Small block magnets hold a foam deck on a foam hull, and each needs a cover that keeps it in its pocket and keeps water off its plating. There are eight on each craft, 240,000 a year.

The magnet's face is 8 x 3 mm and lies flush in the floor of a shallow recess, 0.5 mm below the foam's surface. We will cut the recess to your outline with 0.25 mm of play all round. The narrowest strip of foam that carries one is 10 mm wide, and the recess needs some foam left on both sides. The opposite magnet pulls with 2.6 N. The magnet is also glued in, but assume that the glue may fail. The cover must stay below the surface, be put on by hand, and not hide a magnet that was left out.

Clear self-adhesive PET film keeps water out, shows the magnet beneath, and goes on by hand; whether it also holds a magnet whose glue has failed is still open. It is cut on a steel-rule die, so the outline is a plain rectangle with 1 mm corners, which also lift less easily than sharp ones.

At 13 x 6.5 mm it overlaps the magnet by 2.5 mm at the ends and 1.75 mm along the sides. With its recess it leaves about 1.5 mm of foam on each side of the 10 mm strip. Some 60 mm² sticks to foam, but so thin a film does not share a load evenly over it: if the magnet's glue fails, the 2.6 N peels the film from the edge of the magnet's pocket, 22 mm round, with about 0.12 N per mm. How long it holds that on foam has to be tested.

The film is 0.1 mm thick, so it stays 0.4 mm below the surface and never touches its opposite number.

The model, in FreeCAD:

```python
"""Magnet tape."""

import FreeCAD as App
import Part
from FreeCAD import Vector

TAPE_L = 13
TAPE_W = 6.5
TAPE_T = 0.1
TAPE_R = 1

tape = Part.makeBox(TAPE_L, TAPE_W, TAPE_T, Vector(-TAPE_L / 2, -TAPE_W / 2, 0))
corners = [e for e in tape.Edges if e.BoundBox.ZLength > TAPE_T / 2]
tape = tape.makeFillet(TAPE_R, corners)

result = tape
Part.show(result)
```
